A vacuum lifter's long handle makes its head tip forward. A counterweight on the opposite side levels it, and this bar holds that weight.

- Welded to the head's side wall at one end, level; a vented plate closes the other.
- The weight is 11.8 kg, sits on top, centred 290 mm from the wall, and its foot is 60 mm long along the bar.
- It is held from below by two M8 x 100 cap screws, 24 mm apart across the bar, heads 13 mm in diameter and 8 high. Nothing may stick out underneath, as a 48 mm hose is tied there, its axis 47 mm below the bar's.
- Room: 450 mm from the wall.
- The head gets bumped in use. We build 150 a year.

At rest the weight makes 116 N x 0.29 m = 34 N m at the wall. A hollow section of 50 x 30 x 2.5, laid flat, sees about 10 MPa, which leaves plenty for bumps. Mild steel does, and it only needs sawing and drilling.

Laid flat, the bar gives the weight a broad seat. Its 45 mm of inner width takes both screw heads side by side, which need 37. It is also low: the underside stays 8 mm above the hose.

The screw heads go inside. The lower wall has 14 mm holes that let them in, and the upper wall has 9 mm holes, so the heads pull up against its inner face. Nothing stands out below, and the screws clamp one wall without squashing the tube.

The bar is 410 mm long.

The part in build123d (millimetres):

```python
"""Tail bar. It runs along z from the head's wall at z = 0, and y is up in use.

TAIL_END and WEIGHT_X count from the middle of the head, which is POT wide.
"""

from build123d import *

BEAM_W = 50
BEAM_H = 30
BEAM_WALL = 2.5
POT = 120
TAIL_END = 470
WEIGHT_X = -350
WEIGHT_PITCH = 24
LOW = (Align.CENTER, Align.CENTER, Align.MIN)


def hollow_section(w, h, wall, length):
    """Cold-formed, with corners of twice the wall."""
    with BuildPart() as part:
        with BuildSketch():
            RectangleRounded(w, h, 2 * wall)
            RectangleRounded(w - 2 * wall, h - 2 * wall, wall, mode=Mode.SUBTRACT)
        extrude(amount=length)
    return part.part


with BuildPart() as part:
    add(hollow_section(BEAM_W, BEAM_H, BEAM_WALL, TAIL_END - POT / 2))
    with Locations(*[Plane((k * WEIGHT_PITCH / 2, 0, -WEIGHT_X - POT / 2), z_dir=(0, -1, 0)) for k in (-1, 1)]):
        Hole(4.5)
        Cylinder(7, BEAM_H, align=LOW, mode=Mode.SUBTRACT)  # lets the screws' heads in

result = part.part
```
